A customer sets a mower's cutting height with this hand control: four positions, 90 degrees apart, and hard stops at both ends that some will try to pass with 3 N m. It turns in a round pocket of 66 mm diameter. Heights are from the pocket's floor. The upright shaft tapers to 13.3 mm at its top, 14 mm high. From 2 mm up it has two opposite keyways, 4 and 3 mm wide, their floors 5.2 mm from the axis. At 9 mm, a quarter turn from the keyways, are two beads 0.3 mm proud. Two fixed screw heads, 7.4 mm wide and 3.2 mm high, stand 21 mm either side of the axis and must be covered, but stay reachable for service. It sits in sun and rain; we need 15,000 a year.

It has to come off for service yet survive a strong hand, so I use polypropylene, which bends many times without breaking. It must be a grade stabilised against sunlight, as plain polypropylene turns brittle outdoors. The hub has two keys that fit the keyways. At 3 N m each bears about 250 N on 1.45 x 12 mm, or 14 MPa. Their different widths allow only one way on, so the grip always points at the right height.

Slits in the hub free two fingers, 4.6 mm wide, that snap over the shaft's beads. The knob pulls off by hand and leaves nothing to unscrew.

The body is a 64 mm cap with 2.4 mm walls, hollow underneath so that it turns clear of the two screw heads and hides them. A grip about 16 mm wide at its foot runs across it. Above the cap's top, which takes the keys' load, the shaft's bore thins the grip's sides to 0.9 mm beside the keys. It is high at one end and slopes away at the other, so the position can be felt as well as seen.

The model, in FreeCAD:

```python
"""Height knob, about its own upright axis. The pocket's floor is at z = 242."""

import math
import FreeCAD as App
import Part
from FreeCAD import Vector

FRAME = 3  # flanges, plates and carriers
THIN = 2.4  # small mouldings
DRAFT = 1
FINE_DRAFT = 0.6  # bosses, ribs and deep pockets
BRIDGE_Z = 187
KNOB_D = 64
KNOB_Z = 243
KNOB_TOP = 266
GEAR_Z = BRIDGE_Z + FRAME + 0.3


def tan(angle):
    return math.tan(math.radians(angle))


def outline(points, inset=0):
    """A flat face through convex corners (x, y, z, radius), drawn in by inset."""
    corners = [Vector(*p[:3]) for p in points]
    runs = []
    for k, here in enumerate(corners):
        come = (here - corners[k - 1]).normalize()
        go = (corners[(k + 1) % len(corners)] - here).normalize()
        half = come.getAngle(go) / 2
        inward = (go - come).normalize()
        here = here + inward * (inset / math.cos(half))
        r = points[k][3] - inset if len(points[k]) > 3 else 0
        leg = r * math.tan(half)
        runs.append([here - come * leg, here + inward * (r / math.cos(half) - r), here + go * leg] if r else [here])
    edges = []
    for run, after in zip(runs, runs[1:] + runs[:1]):
        if len(run) > 1:
            edges.append(Part.Arc(*run).toShape())
        edges.append(Part.makeLine(run[-1], after[0]))
    return Part.Face(Part.Wire(edges))


def prism(x0, x1, w, z0, z1, draft=0, inset=0):
    """A block from x0 to x1, w wide about the x axis, drawn in by inset at z0 and narrowing to z1 by the draft."""
    end = inset + (z1 - z0) * tan(draft)
    block = Part.makeWedge(
        x0 + inset, z0, inset - w / 2, end - w / 2, x0 + end,
        x1 - inset, z1, w / 2 - inset, w / 2 - end, x1 - end,
    )
    # a wedge rises along y
    return block.rotated(Vector(0, 0, 0), Vector(1, 0, 0), 90)


def turned(profile):
    """A profile of (radius, z) revolved about the upright axis."""
    face = outline([(p[0], 0, *p[1:]) for p in profile])
    return face.revolve(Vector(0, 0, 0), Vector(0, 0, 1), 360)


def peg(d, z0, z1, draft):
    """A round of diameter d at z1 that widens toward z0 by the draft."""
    height = abs(z1 - z0)
    return Part.makeCone(d / 2 + height * tan(draft), d / 2, height, Vector(0, 0, z0), Vector(0, 0, z1 - z0))


LID_SLEEVE_TOP = 216
KNOB_SHAFT_D = 14
KEYWAY_Z, SHAFT_TOP, BEAD_Z, BEAD = 244, 256, 251, 0.3
KEYWAYS, KEYWAY_FLOOR = [(1, 4), (-1, 3)], 5.2  # side and width; they differ, so that the knob goes on one way only
FINGER_W, FINGER_SLIT = 4.6, 1.5  # two fingers of the knob's hub snap over the beads, and let go at about 20 N


def knob_shaft(grow=0):
    """Drafted, 14 across at z = 216, with two keyways and two beads for the knob."""
    d = KNOB_SHAFT_D - 2 * (SHAFT_TOP - LID_SLEEVE_TOP) * tan(0.5) + grow
    r = d / 2 + (SHAFT_TOP - BEAD_Z) * tan(0.5)
    bead = turned([
        (0, BEAD_Z - 1.2),
        (r - 0.1, BEAD_Z - 1.2),
        (r + BEAD, BEAD_Z - 0.5),
        (r + BEAD, BEAD_Z + 0.5),
        (r - 0.1, BEAD_Z + 2),
        (0, BEAD_Z + 2),
    ])
    bead_w = FINGER_W - 0.4 + 12 * grow
    beads = bead.common(prism(-bead_w / 2, bead_w / 2, 20, KEYWAY_Z, SHAFT_TOP))
    shaft = peg(d, GEAR_Z + 1, SHAFT_TOP, 0.5).fuse(beads).removeSplitter()
    for s, w in KEYWAYS:
        x0, x1 = sorted((s * KEYWAY_FLOOR, s * 10))
        shaft = shaft.cut(prism(x0, x1, w, KEYWAY_Z, SHAFT_TOP + 1, -FINE_DRAFT, grow))
    return shaft


def knob_body(depth):
    top = KNOB_Z + 8
    disc = turned([
        (0, KNOB_Z - depth),
        (KNOB_D / 2 - depth, KNOB_Z - depth),
        (KNOB_D / 2 - 0.6 - depth, top - 1 - depth, 3.5 - depth),
        (0, top + 1 - depth),
    ])
    grip = outline([
        (-12, -27, top - 3 - 2 * depth),
        (-12, 28, top - 3 - 2 * depth),
        (-12, 24, KNOB_TOP, 3),
        (-12, -8, KNOB_TOP - 2, 8),
    ], depth).extrude(Vector(24, 0, 0))
    grip = grip.common(prism(-17 / 2, 17 / 2, 70, top - 4, KNOB_TOP + 1, 7, depth))
    return disc.fuse(grip).removeSplitter()


knob = knob_body(0).cut(knob_body(THIN))
hub = peg(17.6, KNOB_TOP, KEYWAY_Z, FINE_DRAFT).common(knob_body(THIN / 2))
knob = knob.fuse(hub).removeSplitter()
knob = knob.cut(knob_shaft(0.05))
knob = knob.cut(peg(10, SHAFT_TOP - 1, KNOB_TOP, DRAFT).common(knob_body(THIN)))
for side in (1, -1):
    x = side * (FINGER_W + FINGER_SLIT) / 2
    knob = knob.cut(prism(x - FINGER_SLIT / 2, x + FINGER_SLIT / 2, 19, KNOB_Z, SHAFT_TOP + 1, FINE_DRAFT))

result = knob.removeSplitter()
Part.show(result)
```
